A quadcopter's plug-in battery needs a flame-retardant case, 200,000 a year, that holds a 20 x 35 x 7 mm pouch cell with 5 mm of protection board and terminals at its tail end. It enters from below a bay 22.5 x 43.8 mm with its ceiling at z = 11 mm and its mouth at z = 1.5 (z from the ground, x and y from the bay's middle, tail toward +y), must be released by finger and thumb on seats at x = ±11.95, y = 14.25, z = 11.95 that slope 10°, which its latches reach by a notch 10.7 mm wide in each side wall and a slot 9.6 mm wide on each side of the ceiling, and must go in one way only, for which the tail wall has a groove 1.6 mm wide and 0.9 mm deep. A lid is welded on at z = 10.1, and a socket with a 9.4 x 3.6 x 1.6 mm flange, shoulder at z = 6.9, and two solder cups 2.1 mm long beneath has to float at y = 18.75; the 12 g pack must stay in through a 1 m fall.

Flame-retardant PP can be welded and bends without cracking, which the latches need. The case is injection moulded with 0.9 mm walls, 22.2 x 43.5 mm at the rim.

A latch 1 mm thick and 9 mm wide springs from the floor on each side, where the side walls break off. Its barb laps the seat by 0.7 mm. Over 9.7 mm of free length, clicking it in strains the root by 1.5 × 1 × 0.7 / 9.7² = 1.1%. A pinch presses lower down, so it strains the root more. At the middle ridge, 2.8 mm above the floor, freeing the barb takes up to 3 × 1 × 0.7 / (2.8 × (3 × 9.7 − 2.8)) = 2.9%. PP bears about 4% time after time, but not when it is stiffened with glass or talc, so the grade must be free of both. But a hand squeezes on until the lid stops the latch, 8.6 mm above the floor. If the floor doesn't give, a latch 1.2 mm thick with 1.1 mm of room would strain its root by 3 × 1.2 × 1.1 / (2.8 × (3 × 8.6 − 2.8)) = 6.1%, which is too much. At 1 mm thick and with 0.8 mm of room, the strain is 3 × 1 × 0.8 / (2.8 × (3 × 8.6 − 2.8)) = 3.7%. The barb then still moves 0.8 × (3 × 9.7 − 2.8) / (3 × 8.6 − 2.8) = 0.9 mm, enough to free it. For this, the lid's designer is asked to move the lid's edges beside the latches from x = ±9.55 out to ±10.05. Left where they are, they would stop the latch only after 1.3 mm, at 6.1% again. The barb's underside slopes 10° like the seat, so a pull can't work it off. Ridges on the outer face give fingers a hold.

A rib 1.2 mm wide on the tail end fits the groove and stops a reversed pack.

A partition keeps the cell away from the socket. The socket's flange stands on a rib that also parts the two cups, and four cheeks locate it sideways with 0.15 mm of play, so it can find the plug. The floor is closed at its full 0.9 mm. Slots in it would vent the cell, but a nail or key tip through a slot 2.4 mm wide could pierce the pouch and set it alight. The four gaps beside the latches, each about 1 x 7.7 mm, vent the cell instead.

The model, in CadQuery:

```python
"""Battery case."""

import math
import cadquery as cq

WALL = 0.95  # thickness of the bay's ceiling, on top of which the latches catch
DRAFT = 0.75
FIT = 0.15  # play between mouldings and under catches, for a tolerance of 0.1
DECK_Z = 11
BELLY_Z = 1.5
FLOOR_Z = DECK_Z + WALL
PACK = (22.2, 43.5)
PACK_R = 1.5
PACK_WALL = 0.9  # the floor too, which is closed so that nothing pointed reaches the pouch
PACK_FLOOR, LID_Z = BELLY_Z + PACK_WALL, DECK_Z - PACK_WALL
KEY = (1.2, 0.9)  # a rib on the tail end, so that the pack goes in only the right way round
CELL = (20, 35, 7)  # pouch cell 702035 at its largest
POWER_Y = 18.75
SHROUD = (7, 3.6)
NOSE = (5.7, 2.3, 4)
POWER_BODY = (9.4, SHROUD[1], 1.6)
SOCKET_Z = DECK_Z - 0.1 - NOSE[2]  # its shoulder
LATCH_X = 11.85
LATCH_T = 1  # thin enough to bear a hard squeeze, if the lid is changed to stop it after 0.8
LATCH_W = 9
LATCH_BARB = 0.8
LATCH_RAKE = 10  # the barb's underside and its seat slope, so that a pull can't work the barb off as the floor flexes
LATCH_Y = POWER_Y - 4.5  # beside the plug, so that the pack is drawn straight
GRIP_RIBS, GRIP_H = (3.6, 5.2, 6.8), 0.2  # z of the ridges on each latch


def rib(at, z0, z1, size, radius=0.0, draft=DRAFT):
    """A rib or pocket of that size at z0, which narrows toward z1."""
    profile = cq.Sketch().rect(*size)
    if radius:
        profile = profile.vertices().fillet(radius)
    plane = cq.Plane(origin=(*at, z0), xDir=(1, 0, 0), normal=(0, 0, z1 - z0))
    return cq.Workplane(plane).placeSketch(profile).extrude(abs(z1 - z0), taper=draft)


def latch_gap():
    """The side walls break off where the latches stand."""
    return rib((0, LATCH_Y), LID_Z, PACK_FLOOR, (PACK[0] + 4, LATCH_W + 2.2), draft=0.6)


barb_z, outer, inner, root = FLOOR_Z + FIT, LATCH_X, LATCH_X - LATCH_T, PACK_FLOOR - 0.2
undercut = LATCH_BARB * math.tan(math.radians(LATCH_RAKE))
case = (
    rib((0, 0), LID_Z, BELLY_Z, PACK, PACK_R, draft=0.6)
    .union(rib((0, PACK[1] / 2), LID_Z, BELLY_Z, (KEY[0], 2 * KEY[1]), draft=0.6))
    .cut(rib((0, 0), LID_Z, PACK_FLOOR, [s - 2 * PACK_WALL for s in PACK], PACK_R - PACK_WALL, draft=0.6))
    .cut(latch_gap())
)

# ridged latch tabs spring from the floor; each barb is undercut and laps its seat by 0.7, so only a pinch frees it
ridges = [(outer - 0.1 + (z - BELLY_Z) / 100 + out, z + up) for z in GRIP_RIBS for out, up in ((0, -0.6), (GRIP_H, 0), (0, 0.3))]
latches = (
    cq.Workplane("XZ", origin=(0, LATCH_Y, 0))
    .polyline([
        (CELL[0] / 2, BELLY_Z), (outer - 0.5, BELLY_Z), (outer - 0.1, BELLY_Z + 0.5), *ridges, (outer, barb_z + undercut), (outer + LATCH_BARB, barb_z),
        (outer + LATCH_BARB, barb_z + 0.3), (outer - 0.3, barb_z + 1.9), (inner + 0.02, barb_z + 1.9), (inner - 0.1, PACK_FLOOR + 0.3),
        (inner - 0.4, PACK_FLOOR), (CELL[0] / 2, PACK_FLOOR)])
    .close()
    .extrude(LATCH_W, both=True)
    .intersect(rib((0, LATCH_Y), BELLY_Z, barb_z + 2, (30, LATCH_W + 0.1), draft=0.6))
    .mirror("YZ", union=True)
)
case = case.union(latches)

# The socket floats between a partition, four cheeks and the lid. Its seat parts the two cups, and the leads come in between the cheeks
cheek_x, side_y = POWER_BODY[0] / 2 + FIT + 0.5, POWER_BODY[1] / 2 + FIT
case = case.union(rib((0, POWER_Y - side_y - 0.41), root, LID_Z - 0.2, (2 * cheek_x + 1.2, 0.9), draft=0.6))
case = case.union(rib((0, POWER_Y), root, SOCKET_Z - POWER_BODY[2], (0.9, 2 * side_y + 1)))
for side in (1, -1):
    for way in (1, -1):
        case = case.union(rib((side * cheek_x, POWER_Y + way * (side_y - 0.2)), root, SOCKET_Z - 0.3, (1, 1.4)))

result = case
```
